The sleeve guides the seat post of a gym machine, a 50 × 70 mm box with its 50 mm side running front to back, in plastic liners about 2 mm thick. Heights are from the sleeve's middle. A latch-pin guide and a stop-screw boss, both 22 mm round, are welded into the left and right walls at +52 mm. The latch spring, 12 mm across, stands on the left wall at −30 mm. At the lowest setting a collar on the post comes down to +110 mm, and fingers need 25 mm below it; the liners' lips take 2 mm more. At the highest setting the post's lower end is at −6 mm. The sitter's 1,500 N may act 100 mm off the post's axis. A 75 × 50 mm strut is welded to the front, and 300 sleeves are made a year.

The post needs as much overlap as the finger gap allows. From +110, 25 for fingers and 2 for the lips leave 83 above the middle, so the sleeve is 166 long. At the top setting 89 of the post is still inside, and an off-centre sitter gives a pair of side forces of 1,500 × 100 / 89 = 1.7 kN.

The section is 80 × 60 × 3 precision tube in S235. Its 74 × 54 inside leaves 2 all round for the liners, and the inner weld seam is scarfed so that they lie flat.

One 22.25 hole drilled through both side walls at +52 lines up the guide and the boss. At −30 a 10 mm hole with a countersink opening to 14 seats the spring 1 deep. The rear wall has a 30 mm window at +45. The ends are sawn square.

CAD program (CadQuery, mm):

```python
"""Sleeve. x runs up from its lower end, y forward, z to the left.

WINDOW_AT, PIN_AT and PIVOT_AT (the latch's pivot) count from the sleeve's middle, SPRING_AT from that pivot.
"""

import cadquery as cq

WALL, CORNER = 3, 5
SLEEVE_BOX = (60, 80)
SLEEVE_LENGTH = 166
WINDOW = 30
WINDOW_AT = 45
PIN_AT = 52
SEAT_BOSS_HOLE = 22.25
PIVOT_AT = 3
SPRING_AT = -33
SPRING_OUTER = 12
SPRING_SINK = 1

w, h = SLEEVE_BOX
SLEEVE_MIDDLE, SLEEVE_FACE = SLEEVE_LENGTH / 2, h / 2

inside = (
    cq.Workplane("YZ")
    .rect(w - 2 * WALL, h - 2 * WALL)
    .extrude(SLEEVE_LENGTH)
    .edges("|X")
    .fillet(CORNER - WALL)
)

result = (
    cq.Workplane("YZ")
    .rect(w, h)
    .extrude(SLEEVE_LENGTH)
    .edges("|X")
    .fillet(CORNER)
    .cut(inside)
)

# window
result = (
    result.copyWorkplane(cq.Workplane("XZ", origin=(SLEEVE_MIDDLE + WINDOW_AT, -w / 2, 0)))
    .circle(WINDOW / 2)
    .cutBlind(-(WALL + 2))
)

# pin hole, through both walls
result = result.copyWorkplane(
    cq.Workplane("XY", origin=(SLEEVE_MIDDLE + PIN_AT, 0, SLEEVE_FACE))
).hole(SEAT_BOSS_HOLE)

# spring seat
result = result.copyWorkplane(
    cq.Workplane("XY", origin=(SLEEVE_MIDDLE + PIVOT_AT + SPRING_AT, 0, SLEEVE_FACE))
).cskHole(SPRING_OUTER - 2, SPRING_OUTER + 2 * SPRING_SINK, 90, depth=WALL + 2)
```
